This member runs level from the turning hub of a multirotor's camera mount to its rear landing leg, and the camera's post hangs from it on the way. Distances are from the hub's vertical axis: split clamps, 10 mm wide and bored for 25 mm, grip it at 27 and 68 mm (hub), 109 and 161 mm (post) and 248 and 289 mm (leg), with locating pips of 2.9 mm that reach 1.5 mm inward, above and below at 27 mm and on both sides at 248 and 289 mm. The hub's bearing housing is 38 mm across, the foot stands at 386.5 mm and pushes up with 90 N in a hard landing, while the post passes on 70 N of camera load that acts downward at 0 mm, and 60 are needed a year for dry outdoor use.

Foot and camera bend this piece hardest where it leaves the hub clamps, at 73 mm: 90 N × 313 mm + 70 N × 73 mm = 33 N·m. A round tube of 25 mm with a 1 mm wall has a section modulus of 435 mm³, so it sees 77 MPa. In woven carbon and epoxy (entered as phenolic laminate, the nearest grade), at 60 GPa along the tube, the foot end gives about 3 mm.

It is sawn from bought tube to 294 mm. The inner end starts 21 mm from the axis, 2 mm clear of the bearing housing, and the outer end runs past the last leg clamp.

Six 3 mm holes, drilled in a jig, take the pips, so depth and angle need no measuring. The leg's holes lie on the sides, near the neutral line of the vertical bending. The hub's lie above and below, but inside the innermost clamp, where the bending has died away.

CAD program (CadQuery, mm):

```python
"""Tail tube, along Z from its inner end, which lies 21 mm from the hub's axis; +X is up in use."""

import cadquery as cq

TUBE_D, TUBE_WALL = 25, 1  # sold sanded to within 0.05
PIP_D = 3
PAN_CLAMPS = (27, 68)
LEG_TUBE_R = (21, 215)
LEG_R = 168.5
TAIL_EXTRA = 100
LEG_CLAMP = 20.5

length = LEG_TUBE_R[1] - LEG_TUBE_R[0] + TAIL_EXTRA

pan_holes = (
    cq.Workplane("YZ")
    .pushPoints([(0, PAN_CLAMPS[0] - LEG_TUBE_R[0])])
    .circle(PIP_D / 2)
    .extrude(TUBE_D, both=True)
)
leg_holes = (
    cq.Workplane("XZ")
    .pushPoints([(0, LEG_R + TAIL_EXTRA + x - LEG_TUBE_R[0]) for x in (-LEG_CLAMP, LEG_CLAMP)])
    .circle(PIP_D / 2)
    .extrude(TUBE_D, both=True)
)

result = (
    cq.Workplane("XY")
    .circle(TUBE_D / 2)
    .circle(TUBE_D / 2 - TUBE_WALL)
    .extrude(length)
    .cut(pan_holes)
    .cut(leg_holes)
)
```
